Every main hinge of a powered treatment chair turns on a 16 mm pin in a steel frame tube. Design the piece that holds the pin's bushes in the tube.

- Tube: 30 mm wide across the hinge, wall 2 or 2.5 mm, with a 25 mm hole through both walls.
- Bushes: two per hinge, flanged, 18 mm outside, 12 mm long in all, flange 24 mm across and 1 mm thick, pressed in from either end.
- Radial load up to 5,500 N, slow swings of less than 90°, indoors.
- The bushes on the chair's right and left must line up after the frame is welded.
- 2,800 a year.

A thin tube wall can't hold a press fit, so a turned sleeve goes right through the tube and is welded to both walls. Mild steel S235 welds easily and is strong enough: the two bushes see 5,500 / (2 × 12 × 16) = 14 MPa.

The outside is 24.8 mm, to slip into the 25 mm hole. With the bore finished to 18 mm, that leaves a 3.4 mm wall, and an end face that backs the 24 mm flange almost to its rim. At 36 mm long it stands 3 mm proud of the tube on each side, where the fillet weld goes. The length also sets the bushes' centres 26 mm apart, so that they steady the pin. Welding pulls the sleeves out of line, so the bores are finished in pairs afterwards. A sleeve turned to the final 18 mm would leave nothing to ream: the bushes would sit out of line, or loose in a bore cut larger. The bore is therefore turned to 17 mm; the 0.5 mm left all round lets each pair be bored in line after welding and reamed to 18 H7. Its chamfers are 1.3 mm and open to 19.6 mm, so that 0.8 mm remains after reaming to lead the bushes in. The outer edges are broken by 0.5.

The model, in CadQuery:

```python
"""Pivot boss."""

import cadquery as cq

PIN = 16
BOSS_D = 24.8
BOSS_LENGTH = 36
REAMING = 1  # left in the bore's diameter, to be bored in line and reamed to 18 H7 after welding
BUSHES = {16: (18, 12, 24, 1), 20: (23, 16.5, 30, 1.5)}  # ISO 3547: outside, length, flange, wall


outside = BOSS_D
inside = BUSHES[PIN][0] - REAMING
length = BOSS_LENGTH
inner = 0.8 + REAMING / 2  # 0.8 remains after reaming
outer = 0.5

r, b = outside / 2, inside / 2

result = (
    cq.Workplane("XZ")
    .polyline([
        (b + inner, 0),
        (r - outer, 0),
        (r, outer),
        (r, length - outer),
        (r - outer, length),
        (b + inner, length),
        (b, length - inner),
        (b, inner),
    ])
    .close()
    .revolve(360, (0, 0, 0), (0, 1, 0))
)
```
